Two rods per machine, 80 a year, tie the rear plate of a wafer dryer's cage to its front ring. Both are 8 mm thick with 8.1 mm holes, their facing sides are 220 mm apart, and the rod's centre lies 113 mm from the axis, while the cassette's way takes up everything within 105 mm. The cage spins at 2,800 rpm in deionised water, and a hoop welded to the rod backs it from 125 to 135 mm in front of the rear plate.

This rod loads itself. Sawn from 14 mm bright bar it weighs 1.23 g per mm, and at 113 mm radius it pulls outward with 0.00123 × 0.113 × 293² = 12 N/mm.

Over the free 125 mm between plate and hoop, with built-in ends, that bends it with 12 × 125² / 12 = 15.6 N m, or 58 MPa. Without the hoop the span would be 220 mm and the stress 180 MPa, about where 316L yields. The steel is 316L because the rod is welded into a wet cage. At 14 mm it also stays 1 mm clear of the cassette's way.

Each end has an 8 mm tenon, 7 mm long. Its shoulder seats on the plate, so the 220 mm between the shoulders sets the cage's length. The tenon ends 1 mm below the far face, which leaves room for a weld that does not stand out. Chamfers of 0.5 mm help it into the hole.

The part in build123d (millimetres):

```python
"""Tie rod."""

from build123d import *

ROTOR_T = 8
CAGE_L = 220
ROD_D = 14
TENON = 8


def turned(*profile, mode=Mode.ADD):
    """A profile of (diameter, z), revolved about z."""
    with BuildSketch(Plane.XZ) as half:
        Polygon(*[(d / 2, z) for d, z in profile], align=None)
    revolve(half.sketch, Axis.Z, mode=mode)


def ring(outer, inner, z0, z1, mode=Mode.ADD):
    turned((inner, z0), (outer, z0), (outer, z1), (inner, z1), mode=mode)


def break_edges(part, size, end=-1):
    """Chamfers all edges of the top face, or with end=0 of the bottom face."""
    chamfer(part.edges().group_by(Axis.Z)[end], size)


with BuildPart() as part:
    ring(ROD_D, 0, 0, CAGE_L)
    ring(TENON, 0, 1 - ROTOR_T, CAGE_L + ROTOR_T - 1)
    break_edges(part, 0.5)
    break_edges(part, 0.5, 0)

result = part.part
```
